A disposable culture flask needs a screw cap that seals liquid in yet lets gas through a sterile membrane. Measured back from the neck's rim, the polystyrene neck has a bore flaring from 23 mm to 22 mm at 4 mm, then a land of 22 ±0.07 mm to 5.4 mm. Outside it is 24.8 mm, with a right-hand 27.5 x 3.5 mm thread from 9.25 to 18 mm; the flask's nose wall begins at 20.3 mm. The bought membrane is a disc 19 mm across and 0.2 mm thick on a polypropylene backing, to be kept clear of the turning neck. Gloved hands close the cap at up to 1.5 N m. It is irradiated once, then used at 4 to 40 °C in humid air. Yearly need: 200,000.

Polypropylene suits both jobs: it is springy enough to seal without a gasket, and it welds to the membrane's backing. Irradiation turns ordinary grades brittle, so the cap needs a medical grade stabilised against radiation. I injection mould it, gated at the centre, on a threaded core that unscrews. Everything that core forms is therefore round about the axis.

A plug ring 22.25 ±0.07 mm across and 0.7 mm thick presses into the bore with 0.11 to 0.39 mm of interference. It is 5.4 mm long, with a bevelled tip, and reaches the land before the rim meets the ceiling. The skirt is 18 mm deep inside, which leaves 2.3 mm to the nose wall.

The membrane sits inside the plug, in a 19.3 mm recess on a seat 1.65 mm wide, of which it covers 1.5 mm. Ten 1.8 mm holes open into a 0.6 mm air space behind it. A boss and a ring stand 0.2 mm off the membrane and back it when it bulges. Outside, 64 ribs, 0.6 mm high, give the glove a grip.

CAD program (CadQuery, mm):

```python
"""Cap, its mouth down at z = 0. The neck's rim meets the ceiling at z = 18, and the neck runs down from there."""

from math import radians, tan
import cadquery as cq

BORE = 22
THREAD_D = 27.5
CAP_D = 33.6
CAP_H = 20
CAP_WALL, CAP_DRAFT, CAP_EDGE_R = 2, 1.5, 0.6
BAND_H, BAND_T = 2, 0.7  # the plain band at its mouth
RIBS, RIB_W, RIB_H, RIB_NOSE = 64, 1, 0.6, 2  # grip ribs; they run out over RIB_NOSE
RECESS_D, RECESS_H, PANEL_T = 22.6, 1, 1.6
VENTS, VENT_D, VENT_CIRCLE = 10, 1.8, 13.6
DIMPLE_D, DIMPLE_H, PIP_D = 4, 0.4, 1.1  # the central dimple, and the pip that the gate leaves in it
PLUG_T, PLUG_H, PLUG_PRESS = 0.7, 5.4, 0.25  # the springy ring that seals in the bore, pressed on its diameter
PLUG_LEAD, PLUG_LEAD_H = 0.3, 0.8  # the bevel at its tip
MEMBRANE_D = 19
SEAT_D = 16
AIR_SPACE = 0.6
PILOT_D, PILOT_H = MEMBRANE_D + 0.3, 0.3  # centres the membrane, and keeps the sealing tool off the plug
BOSS_D, RING_D, RING_W, BACKING_H = 5.5, 10, 0.8, 0.4  # behind the membrane
CEILING = CAP_H - CAP_WALL
SEAT_Z = CAP_H - RECESS_H - PANEL_T - AIR_SPACE

root_r, plug_r, panel = CAP_D / 2 - BAND_T, (BORE + PLUG_PRESS) / 2, CAP_H - RECESS_H
top_r = root_r - tan(radians(CAP_DRAFT)) * (CAP_H - BAND_H)
section = [
    (THREAD_D / 2, 0), (CAP_D / 2, 0), (CAP_D / 2, BAND_H), (root_r, BAND_H), (top_r, CAP_H), (RECESS_D / 2, CAP_H), (RECESS_D / 2, panel),
    (0, panel), (0, SEAT_Z + AIR_SPACE), (SEAT_D / 2, SEAT_Z + AIR_SPACE), (SEAT_D / 2, SEAT_Z),
    (PILOT_D / 2, SEAT_Z), (PILOT_D / 2, SEAT_Z - PILOT_H), (plug_r - PLUG_T, SEAT_Z - PILOT_H),
    (plug_r - PLUG_T, CEILING - PLUG_H), (plug_r - PLUG_LEAD, CEILING - PLUG_H), (plug_r, CEILING - PLUG_H + PLUG_LEAD_H),
    (plug_r, CEILING), (THREAD_D / 2, CEILING),
]
cap = (
    cq.Workplane("XZ")
    .polyline(section).close()
    .revolve(360, (0, 0, 0), (0, 1, 0))
    .faces(">Z").edges(cq.selectors.RadiusNthSelector(-1)).fillet(CAP_EDGE_R)
)

# Grip ribs
rib = cq.Solid.makeLoft(
    [
        cq.Wire.makeEllipse(RIB_H, RIB_W / 2, cq.Vector(r, 0, z), cq.Vector(0, 0, 1), cq.Vector(1, 0, 0))
        for z, r in ((BAND_H, root_r), (CAP_H - RIB_NOSE, top_r), (CAP_H - CAP_EDGE_R, top_r - 0.75 * RIB_H))
    ],
    True,
)
cap = cap.union(cq.Workplane("XY").polarArray(0, 0, 360, RIBS).eachpoint(lambda loc: rib.moved(loc)))

# A boss and a ring back the membrane when it bulges; both are round about the axis, so that the core can unscrew
backing = cq.Workplane("XY", origin=(0, 0, SEAT_Z + AIR_SPACE))
cap = (
    cap
    .union(backing.circle(RING_D / 2).circle(RING_D / 2 - RING_W).extrude(-BACKING_H))
    .union(backing.circle(BOSS_D / 2).extrude(-BACKING_H))
)

top = cq.Workplane("XY", origin=(0, 0, panel))
cap = (
    cap
    .cut(top.polarArray(VENT_CIRCLE / 2, 0, 360, VENTS).circle(VENT_D / 2).extrude(-PANEL_T))
    .cut(top.circle(DIMPLE_D / 2).circle(PIP_D / 2).extrude(-DIMPLE_H))
)

result = cap
```
